- Joins two arms of a scissor lift that lie side by side and turn against each other.
- Datum: the outer face of the first arm's hub. Its bronze bush runs from 0 to 58 mm and the second arm's from 60 to 118 mm. Both have a 30 H8 bore.
- The pin goes in from the outer face. It must not come out on either side or clamp the arms together.
- Worst force is 29 kN across the joint, at the start of a lift. The arms turn slowly through 91 degrees, up to ten times an hour.
- Both bushes need fresh grease without taking the joint apart, through a standard M8 x 1 nipple.
- Dusty hall, dry. Eight per lift, 160 a year.

If the force acts at the middle of each bush, it lies 30 mm from the joint and bends the pin with 29 kN x 30 mm = 870 N m. On a 30 mm pin that is about 330 MPa, too near the yield of plain structural steel. I use 42CrMo4, turned, hardened and tempered, then ground to 29.95 mm. Mean bush pressure is 29,000 / (30 x 58) = 17 MPa; the bushes' edges see more, since the pin also tilts in them.

A 48 mm head stops the pin on one side. An M10 thread in the other end takes a bolted retainer. The shank is 118.5 mm long, 0.5 more than the hubs and their gap, so the retainer tightens on the pin and the arms stay free.

Grease enters at the head and runs down a 7 mm bore to one 3 mm cross hole in each bush, 29 and 72 mm deep. The second sits near the start of its bush, which keeps solid steel between the grease bore and the thread.

The part in build123d (millimetres):

```python
"""Long pin. Z = 0 is the underside of its head, 0.25 mm outside the first hub's outer face when the play is shared evenly; the shank runs toward -Z."""

from build123d import *

INNER_X = 260
OUTER_X = 320
BOSS_L = 58
BOSS_GAP = OUTER_X - INNER_X - BOSS_L
PIN_HEAD = (48, 6)
PIN_D = 29.95
PIN_PLAY = 0.25
LONG_PIN = 2 * BOSS_L + BOSS_GAP + 2 * PIN_PLAY
GREASE_D = 3
LONG_GREASE = (29, 72)
NIPPLE_TAP, PIN_TAP, PIN_DRILL = 8, 18, 23


def turned(*corners):
    """A body of revolution about Z, from its corners as (diameter, z), or (diameter, z, fillet radius)."""
    with BuildPart() as p:
        with BuildSketch(Plane.XZ) as s:
            with BuildLine():
                Polyline(*[(d / 2, z) for d, z, *_ in corners], close=True)
            make_face()
            for d, z, radius in (corner for corner in corners if len(corner) == 3):
                fillet(s.vertices().sort_by_distance((d / 2, z, 0))[0], radius)
        revolve(axis=Axis.Z)
    return p.part


def round_bar(d, z0, z1, mode=Mode.ADD):
    """Adds or cuts a cylinder along Z at the current locations."""
    with Locations((0, 0, (z0 + z1) / 2)):
        Cylinder(d / 2, abs(z1 - z0), mode=mode)


length = LONG_PIN
grease = LONG_GREASE

head, high = PIN_HEAD
with BuildPart() as p:
    add(turned((0, -length), (PIN_D - 2, -length), (PIN_D, 1 - length), (PIN_D, 0), (head, 0), (head, high - 1.5), (head - 3, high), (0, high)))
    round_bar(8, high, high - NIPPLE_TAP, Mode.SUBTRACT)
    round_bar(7, high, -grease[-1] - 3, Mode.SUBTRACT)
    round_bar(10, -length, PIN_TAP - length, Mode.SUBTRACT)
    round_bar(8.5, -length, PIN_DRILL - length, Mode.SUBTRACT)
    with BuildSketch(Plane.YZ), Locations(*[(0, -depth) for depth in grease]):
        Circle(GREASE_D / 2)
    extrude(amount=PIN_D, mode=Mode.SUBTRACT)

result = p.part
```
